The fastest reduction in a small servo needs its driven wheel.

- The driver is a brass motor pinion: module 0.2, 9 teeth, 20°, profile shift +0.45, on a centre distance of 6.4 mm. It stalls at 2.4 mN m.
- Reduction: 55:9, so this wheel turns at about 2,860 rpm.
- The wheel is fixed on a 12-tooth bronze pinion, module 0.2, shift +0.6, 3.0 mm over the tips, which carries the torque on. The wheel's lower face is flush with that pinion's lower end, the datum for heights.
- Another wheel passes overhead at 1.35 mm, and this gear floats up by 0.15 mm.
- A 3.95 mm shaft stands 7.85 mm from the axis.
- It runs greased, and should be quiet.
- Yearly need: 200,000.

Only 2.4 mN m / 0.9 mm = 2.7 N reaches these teeth, so plastic will do, and acetal runs quietly against brass. With a 1 mm face the root stress is roughly 40 MPa at stall, which is acceptable for short stalls but not for long ones.

I mould the wheel directly round the bronze pinion. The pinion's own teeth key it, so there is no press fit to crack or slip. The 1 mm face leaves 0.2 mm under the next wheel when the gear floats up.

A profile shift of -0.45 balances the motor pinion's +0.45 and keeps the 6.4 mm centres. It also holds the tip diameter to 11.22 mm, which clears the neighbouring shaft by 0.26 mm. Three gates fill the thin disc evenly, each sunk in a 0.15 mm dimple so that its stub cannot touch anything above.

The part in CadQuery (millimetres):

```python
"""First wheel. Moulded on its pinion, whose teeth key it."""

import math
import cadquery as cq

DIMPLE_D, DIMPLE_DEPTH, PIP_D = 2, 0.25, 0.8  # round the gates
STAGE_1 = (0.2, 9, 55, 0.45, -0.45, 0.025)  # brass on acetal
STAGE_2 = (0.2, 12, 48, 0.6, -0.6, 0.02)  # bronze on steel
PRESSURE_ANGLE = 20
WHEEL_1_T = 1
GATE_R, GATE_D, GATE_DIMPLE = 3.4, 0.6, (1.2, 0.15)  # each moulded gear has three sunk gates


def level(z):
    return cq.Workplane("XY", origin=(0, 0, z))


def pinion_of(stage):
    return stage[0], stage[1], stage[3], stage[5]


def wheel_of(stage):
    return stage[0], stage[2], stage[4], stage[5]


def tip_d(gear):
    """Pinions are topped by a tenth of the module, which keeps a land on their teeth."""
    module, teeth, shift, _ = gear
    return round(module * (teeth + 2 + 2 * shift - 0.2 * (teeth < 17)), 2)


def polar(radius, angle):
    return radius * math.cos(angle), radius * math.sin(angle)


def gear_outline(gear):
    """Involute teeth, the first on +X; each flank is an arc through three of its points."""
    module, teeth, shift, thinning = gear
    alpha = math.radians(PRESSURE_ANGLE)
    pitch = module * teeth / 2
    base, root, tip = pitch * math.cos(alpha), pitch - module * (1.25 - shift), tip_d(gear) / 2
    start = max(base, root)
    middle = (start + tip) / 2

    def half(radius):
        roll = math.acos(min(base / radius, 1))
        thickness = module * (math.pi / 2 + 2 * shift * math.tan(alpha)) - thinning
        return thickness / (2 * pitch) + math.tan(alpha) - alpha - math.tan(roll) + roll

    step = 2 * math.pi / teeth
    outline = cq.Workplane("XY").moveTo(*polar(root, -half(start)))
    for k in range(teeth):
        a = k * step
        if root < start:
            outline = outline.lineTo(*polar(start, a - half(start)))
        outline = (
            outline.threePointArc(polar(middle, a - half(middle)), polar(tip, a - half(tip)))
            .threePointArc(polar(tip, a), polar(tip, a + half(tip)))
            .threePointArc(polar(middle, a + half(middle)), polar(start, a + half(start)))
        )
        if root < start:
            outline = outline.lineTo(*polar(root, a + half(start)))
        outline = outline.threePointArc(polar(root, a + step / 2), polar(root, a + step - half(start)))
    return outline.close()


def half_section(points):
    """Radius and height of a turned shape, to be revolved about Z."""
    return cq.Workplane("XZ").polyline(points).close()


def dimple(d=DIMPLE_D, depth=DIMPLE_DEPTH, pip_d=PIP_D):
    """The hollow round a pin gate, below z = 0, with the gate's pip left in it."""
    return half_section(
        [(pip_d / 2, 0), (pip_d / 2, -depth), (d / 2 - depth, -depth), (d / 2, 0)]
    ).revolve(360, (0, 0, 0), (0, 1, 0))


gate = dimple(*GATE_DIMPLE, GATE_D).val()
gates = level(WHEEL_1_T).polarArray(GATE_R, 0, 360, 3).eachpoint(lambda loc: gate.moved(loc), True)

wheel = (
    gear_outline(wheel_of(STAGE_1))
    .extrude(WHEEL_1_T)
    .cut(gates)
    .cut(gear_outline(pinion_of(STAGE_2)).extrude(WHEEL_1_T))
)

result = wheel
```
